A toy aircraft needs a shiny round "eye" at its nose, looking out of a hood. Distances run forward from the back face of its mounting slots, on the eye's axis.
- Mounting: a vertical slot on each side of the axis, 1.2 mm wide and open at the top until a lid closes it. The slots are 5.25 mm high from floor to lid, centred on the axis to within 0.2 mm. Their front and back walls stop 0.6 mm above the axis, 3.1 mm from the floor.
- Between the slots is a round passage of 13.4 mm. The hood's walls are 20 mm apart at the slots.
- The hood's mouth lies 7.3 mm forward. The eye should stand at least 3 mm out of it.
- It must look like an eye without paint or a second part.
- A child's finger may push it back with 20 N.
- 100,000 a year, dry rooms.

The slots open upward, so the eye carries two flat ears and simply drops in; the lid traps it without screws or glue. The ears are 1.0 mm thick, 5.0 mm high and 17.2 mm across the pair. The slot's back wall meets only the lower 3.1 mm of each ear, so only that height is counted. Under 20 N each carries 10 N about 1.2 mm from its root: 10 x 1.2 / (3.1 x 1²/6) = 23 MPa, which ABS, with a yield stress of about 40 MPa, stands.

The body is a 12.8 mm dome on a short tapered skirt, hollow with a 1.2 mm wall so that it cools evenly and does not sink. Its front is 11.3 mm from the datum, 4 mm out of the hood.

A polished cavity gives the gloss. The eye is drawn in the surface: a ring and a vertical line, 0.6 mm wide and 0.35 mm deep, and a 1.8 mm pupil. The pupil is about 0.9 mm deep, so a small pad behind it keeps the wall closed.

The model, in CadQuery:

```python
"""Nose ball. z runs forward from the back face of the ears, and y is up. EYE_BACK_Y and NOSE_Y are places along the aircraft; only their difference counts here."""

import math

import cadquery as cq

EYE_R = 6.4
EYE_WALL = 1.2
EYE_BACK_Y = 25.9
NOSE_Y = 30.8
IRIS_R, IRIS_RISE, GROOVE_W, GROOVE_DEPTH, PUPIL_D, PUPIL_DROP, PUPIL_DEPTH = 4.4, 1.0, 0.6, 0.35, 1.8, 1.2, 1.0
EAR_X, EAR_H, EAR_T = 8.6, 5.0, 1.0


def eye_body(radius, centre, inset):
    """A dome along z on a tapered skirt, whose back edge is z = 0."""
    r = radius - inset
    mid = r * math.sqrt(0.5)
    return (
        cq.Workplane("XZ")
        .lineTo(EYE_R + 0.06 - inset, 0)
        .lineTo(r, centre)
        .threePointArc((mid, centre + mid), (0, centre + r))
        .close()
        .revolve(360, (0, 0), (0, 1))
    )


def eye(radius, centre):
    """The hollow dome with the two ears that the slots and the lid trap."""
    return (
        cq.Workplane("XY")
        .rect(2 * EAR_X, EAR_H)
        .extrude(EAR_T)
        .edges("|Z")
        .fillet(0.5)
        .union(eye_body(radius, centre, 0))
        .cut(eye_body(radius, centre, EYE_WALL))
    )


centre = NOSE_Y - EYE_BACK_Y
groove_plane = cq.Workplane("XY", origin=(0, 0, centre + 1.5))
grooves = (
    groove_plane.center(0, IRIS_RISE)
    .circle(IRIS_R + GROOVE_W / 2)
    .circle(IRIS_R - GROOVE_W / 2)
    .extrude(EYE_R)
    .union(groove_plane.rect(GROOVE_W, 2 * EYE_R + 2).extrude(EYE_R))
    .cut(cq.Workplane("XY", origin=(0, 0, centre)).sphere(EYE_R - GROOVE_DEPTH))
)

pupil_floor = (0, -PUPIL_DROP, centre + EYE_R - PUPIL_DEPTH)
pupil_backing = (
    cq.Workplane("XZ", origin=pupil_floor)
    .polyline([(0, -0.9), (PUPIL_D / 2 + 0.4, -0.9), (PUPIL_D / 2 + 0.8, -0.1), (0, -0.1)])
    .close()
    .revolve(360, (0, 0), (0, 1))
)
pupil = cq.Workplane("XY", origin=pupil_floor).circle(PUPIL_D / 2).extrude(EYE_WALL)

ball = eye(EYE_R, centre).cut(grooves).union(pupil_backing).cut(pupil)

result = ball
```
